Design the hub core of a crawler wheel: it holds the bearings and joins a chain sprocket to a nylon wheel. Distances are from its end nearest the hull.

- Bearings: two of 10 x 22 x 6, from 6.5 to 12.5 and from 21.5 to 27.5. A loose spacer, 9.0 ± 0.05 long and 14 across, separates their inner rings. The axle nut clamps these, and must not load the balls.
- A lip seal 14 x 22 x 5 outside each bearing.
- Sprocket: 2.5 thick, from 0 to 2.5, bore 26.1. The wheel's inner face is at 6, its bore 26.2, closed at 34.2.
- Three M3 screws on a 34 mm circle run from sprocket to wheel.
- The chain comes in to radius 21.5.
- One wheel may get its side's whole torque, 3.1 N m, and 500 N across at 33.5.
- Sewage. 120 a year.

I turn this as one aluminium tube with a flange. The tube is 26 mm outside and 34 long. It centres the sprocket at one end and the wheel at the other. The flange lies between them, from 2.5 to 6 mm, and is 40 mm across, which clears the chain by 1.5 mm. The three screws clamp the stack through it. At radius 17 they share 3,100 / 17 = 182 N, about 61 N each.

Bearing and seal share one 21.99 mm seat at each end, a light press fit. The 500 N falls outside the outer bearing, which takes 500 × 24 / 15 = 800 N; the inner one takes 300 N the other way.

The shoulder in the middle is 8.8 mm long, and the spacer 9.0. The inner bearing sits against the shoulder, and the outer one stops at the spacer. With 0.05 mm on each face and on the spacer, its outer ring stands 0.05 to 0.35 mm off the shoulder. The nut's force so never passes through the balls. The shoulder's 15 mm bore keeps the loose spacer near centre.

CAD program (CadQuery, mm):

```python
"""Sprocket carrier. The hub's tube; z = 0 is its end toward the hull. The inner bearing is pressed against the shoulder in the middle; the outer one, by both its rings, against the spacer."""

import cadquery as cq

CLEAR = {3: 3.4, 4: 4.3, 5: 5.5, 6: 6.4, 8: 8.5}  # clearance holes
LEAD_IN, EDGE = 0.5, 0.3  # chamfers of seats, and of small parts
SPROCKET_T = 2.5
CARRIER_T = 3.5
BOLT_CIRCLE = 34
BEARING, LIP_SEAL, SEAL_GAP = (10, 22, 6), (14, 22, 5), 1  # 6900; the seals run on lands of 50 HRC, ground
CARRIER_D, CARRIER_TUBE, CARRIER_L, CARRIER_BORE, CARRIER_SEAT = 40, 26, 34, 15, 21.99
SEAT_DEEP = LEAD_IN + LIP_SEAL[2] + SEAL_GAP + BEARING[2]
SEAT_RELIEF = 0.2
OUTER_SHOULDER = CARRIER_L - SEAT_DEEP - SEAT_RELIEF


def turned(*points):
    """A solid of revolution about z from the (radius, z) corners of its half section."""
    return cq.Workplane("XZ").polyline(points).close().revolve(360, (0, 0, 0), (0, 1, 0))


tube, flange, seat, bore, end, top = CARRIER_TUBE / 2, CARRIER_D / 2, CARRIER_SEAT / 2, CARRIER_BORE / 2, CARRIER_L, SPROCKET_T + CARRIER_T
carrier = turned((seat + LEAD_IN, 0), (tube - EDGE, 0), (tube, EDGE), (tube, SPROCKET_T), (flange, SPROCKET_T), (flange, top), (tube, top), (tube, end - EDGE), (tube - EDGE, end),
                 (seat + LEAD_IN, end), (seat, end - LEAD_IN), (seat, OUTER_SHOULDER), (bore, OUTER_SHOULDER), (bore, SEAT_DEEP), (seat, SEAT_DEEP), (seat, LEAD_IN))
hub_screws = cq.Workplane("XY").polarArray(BOLT_CIRCLE / 2, 0, 360, 3).circle(CLEAR[3] / 2).extrude(end)

result = carrier.cut(hub_screws)
```
